A prosthetic thumb's tip has a window in its back, through which a spring, a pin and a tendon are fitted. Its lid goes in last, from the back, by hand.

Datum: the thumb's joint pin, z toward the tip, y toward the back.

- The window is 10.4 mm wide, runs from z = 12.4 to 30, and ends on a ledge at y = −1.45.
- From that ledge up to y = −0.05, its side walls are cut back 0.5 mm at z = 12.4 to 19.6.
- The thumb's outside, which the lid completes, is a cone of radius 9 at z = −5.1 and 8.4 at z = 30.
- The spring is 7.8 mm across, centred on y = −2.8, and moves along z.
- A 2.5 × 10 mm cross pin at the same y slides between z = 22.25 and 27.75. The lid must keep it from rising.

It sees daily handling and a fall from 1 m. We build 20 a year.

Two jobs shape the lid: keep the cross pin down, and snap. Its sides run down as legs 1 mm thick to y = −1.45, about 0.1 mm above the pin, and guide it over its whole travel. Between the legs there are 8.2 mm for the 7.8 mm spring.

At the joint end, slits of 0.8 mm free a piece of each leg, 6 mm high and 7 mm long. These are the catches. Each carries a barb 0.4 mm proud, which has 0.1 mm of play in the window, so the catch must bend in by 0.3 mm. At the catch's foot the spring's round side leaves 0.44 mm.

The lid is printed in PETG, standing on its near end. The catches then bend along the layers; across them they could split. Its back follows the thumb's cone, and it is 0.1 mm smaller than the window all round.

The part in FreeCAD (millimetres):

```python
"""Thumb nail."""

import FreeCAD as App
import Part
from FreeCAD import Vector

BARB = 0.4
PLAY = 0.2
SNUG = 0.1
SEAM = 0.25
LUG_R = 4.8
LUG_PLAY = 0.3
LUG_ROOM = LUG_R + LUG_PLAY
LINK_SHOULDER = 8.4
LINK_POCKET = 4
TURN_PIN = (2.5, 10)
TURN_Y = -2.8
SPRING_D = 7.8
TURN_SLOT = TURN_PIN[0] + PLAY
NAIL_Z, NAIL_WIDTH = (LINK_SHOULDER + LINK_POCKET, 30), TURN_PIN[1] + PLAY  # a nail shuts the window through which pin, spring and tendon go in
NAIL_Y, NAIL_LEG, NAIL_TAB, NAIL_SLIT = TURN_Y + TURN_SLOT / 2, 1, (6, 7), 0.8  # its foot, its legs, and height and length of its two catches
THUMB_R = 9
THUMB_TIP_R = 8.4
THUMB_TIP_Z = 30


def ring(bore, outside, width):
    return Part.makeCylinder(outside / 2, width).cut(Part.makeCylinder(bore / 2, width))


def block(xs, ys, zs):
    """A box between two values on each axis."""
    return Part.makeBox(*(high - low for low, high in (xs, ys, zs)), Vector(xs[0], ys[0], zs[0]))


def either_side(width):
    return -width / 2, width / 2


def crease(radius):
    """A fine seam round a tip, on z = 0."""
    return ring(2 * (radius - SEAM), 2 * radius + 1, 2 * SEAM).translated(Vector(0, 0, -SEAM))


def nail_barb(side):
    """Section of a catch on one side of a nail."""
    x, y = NAIL_WIDTH / 2, NAIL_Y
    return [(side * dx, dy) for dx, dy in ((x - NAIL_LEG, y), (x, y), (x + BARB, y + 1), (x + BARB, y + 1.3), (x - NAIL_LEG, y + 1.3))]


def thumb_tip_body():
    body = Part.makeCone(THUMB_R, THUMB_TIP_R, THUMB_TIP_Z + LUG_ROOM, Vector(0, 0, -LUG_ROOM))
    return body.cut(crease(THUMB_TIP_R).translated(Vector(0, 0, THUMB_TIP_Z)))


body = thumb_tip_body()

(start, end), (height, length), inner = (NAIL_Z[0] + SNUG, NAIL_Z[1] - SNUG), NAIL_TAB, NAIL_WIDTH - 2 * NAIL_LEG
lid = block(either_side(NAIL_WIDTH), (NAIL_Y, 13), (start, end)).common(body)
lid = lid.cut(block(either_side(inner), (NAIL_Y, TURN_Y + SPRING_D / 2 + 2 * PLAY), (start, end)))
for side in (-1, 1):
    xs = sorted((side * (inner / 2 - NAIL_SLIT), side * inner / 2))
    lid = lid.cut(block(xs, (NAIL_Y, NAIL_Y + height), (NAIL_Z[0], NAIL_Z[0] + length + NAIL_SLIT)))
    xs = sorted((side * inner / 2, side * (inner / 2 + 2 * NAIL_LEG)))
    lid = lid.cut(block(xs, (NAIL_Y, NAIL_Y + height), (NAIL_Z[0] + length, NAIL_Z[0] + length + NAIL_SLIT)))

barbs = []
for side in (-1, 1):
    points = [Vector(x, y, start) for x, y in nail_barb(side)[::side]]
    barbs.append(Part.Face(Part.makePolygon(points + points[:1])).extrude(Vector(0, 0, length - SNUG)))
lid = lid.multiFuse(barbs).removeSplitter()

result = lid
Part.show(result)
```
